Water leaves a pool robot upward through this guard, 15 m³/h of it, swirling anticlockwise seen from above. The guard must keep a 12 mm test finger off the impeller and take out some of the swirl, since the upward jet presses the robot on to the wall. Take heights from the top edge of the pump duct, whose bore is 66 mm; the impeller's blades end 14.6 mm below that edge. The deck has a coaxial opening of 73.2 mm from 8.6 mm up, which flares out above 14.8 mm, and the deck's surface is near 17 mm. Two bosses on the deck's underside, 45 mm either side of the axis, end at 3.1 mm and take ST2.9 screws from below. Expect sun, chlorine and salt, and 20,000 pieces a year.

ASA, injection moulded, suits sun and pool water, and a straight pull forms all the openings.

The finger sets the layout. Between the 67 mm bore and the 17 mm hub runs one ring, 47.3 mm outside. It leaves 10 mm to the rim. Inside it, seven vanes cut the space into cells that pass a circle of about 11 mm at most, so a 12 mm finger stops.

The vanes stand upright and are 15.6 mm high, so swirling water is turned upward. They are swept in plan, and taper from 2.4 mm at the foot for draft. The open area grows with the draft from about 2,560 mm² at the foot to 2,900 mm² at the top, so 0.00417 m³/s leaves at 1.4 m/s and pushes back with 6 N.

The rim is 73.1 mm across to fit the deck's opening. Two 2.5 mm ears lie against the bosses from below, which makes the grille captive. The hub is hollow, to keep its walls thin.

CAD program (CadQuery, mm):

```python
"""Outlet grille. z = 0 is its underside, 0.6 above the pump duct's top edge; +x is the robot's left.
GRILLE_Z and GRILLE_TOP are heights in the robot, where the duct's edge is at 221.4."""

import math
import cadquery as cq

SMALL_CLEAR = 3.2
GRILLE_R, GRILLE_Z, GRILLE_TOP, GRILLE_EAR, VANES = 36.5, 222, 237.6, 45, 7
TAB_T = 2.5
SIDES = (1, -1)  # left, right


def lean(length, degrees):
    return length * math.tan(math.radians(degrees))


def polar(r, degrees):
    return r * math.cos(math.radians(degrees)), r * math.sin(math.radians(degrees))


def post(d, h, draft, at=(0, 0)):
    """A round body, d across at z = 0, that narrows toward h (a negative draft widens it)."""
    return cq.Workplane(obj=cq.Solid.makeCone(d / 2, d / 2 - lean(h, draft), h, cq.Vector(*at, 0), cq.Vector(0, 0, 1)))


def pad(length, width, radius, h, draft):
    """A rounded block, length x width at z = 0, that narrows toward h."""
    less = lean(h, draft)
    low = cq.Sketch().rect(length, width).vertices().fillet(radius).reset()
    high = cq.Sketch().rect(length - 2 * less, width - 2 * less).vertices().fillet(radius - less).reset()
    return cq.Workplane("XY").placeSketch(low, high.moved(cq.Location(cq.Vector(0, 0, h)))).loft(ruled=True)


top = GRILLE_TOP - GRILLE_Z
spine = cq.Edge.makeThreePointArc(
    cq.Vector(*polar(7.2, -3)), cq.Vector(*polar(20.5, -38)), cq.Vector(*polar(GRILLE_R - 1.4, -52))
)
centre, across = spine.arcCenter(), 2 * spine.radius()
corners = [centre, spine.startPoint() * 3 - centre * 2, spine.endPoint() * 3 - centre * 2]
sector = cq.Workplane("XY").polyline([(p.x, p.y) for p in corners]).close().extrude(top)
vane = (
    post(across + 2.4, top, 1.6, (centre.x, centre.y))
    .cut(post(across - 2.4, top, -1.6, (centre.x, centre.y)))
    .intersect(sector)
)

grille = post(2 * GRILLE_R + 0.1, top, 1.2).cut(post(2 * GRILLE_R - 5.8, top, -1.2))
grille = grille.union(post(47.3, top, 1.2).cut(post(42.7, top, -1.2)))
for k in range(VANES):
    grille = grille.union(vane.rotate((0, 0, 0), (0, 0, 1), 24 + 360 * k / VANES))
grille = grille.edges("%BSPLINE").filter(lambda edge: edge.Length() > 10).fillet(0.8)

hub = (
    cq.Workplane("XZ")
    .polyline([(0, 0), (8.5, 0), (8.2, top - 1), (7.2, top), (0, top)])
    .close()
    .revolve(360, (0, 0), (0, 1))
)
grille = grille.union(hub).cut(post(12, top - 2.2, 1))

for s in SIDES:
    grille = grille.union(pad(15, 11, 2, TAB_T, 1).translate((s * (GRILLE_EAR - 2.5), 0, 0)))
    grille = grille.cut(cq.Workplane("XY").center(s * GRILLE_EAR, 0).circle(SMALL_CLEAR / 2).extrude(TAB_T))

result = grille
```
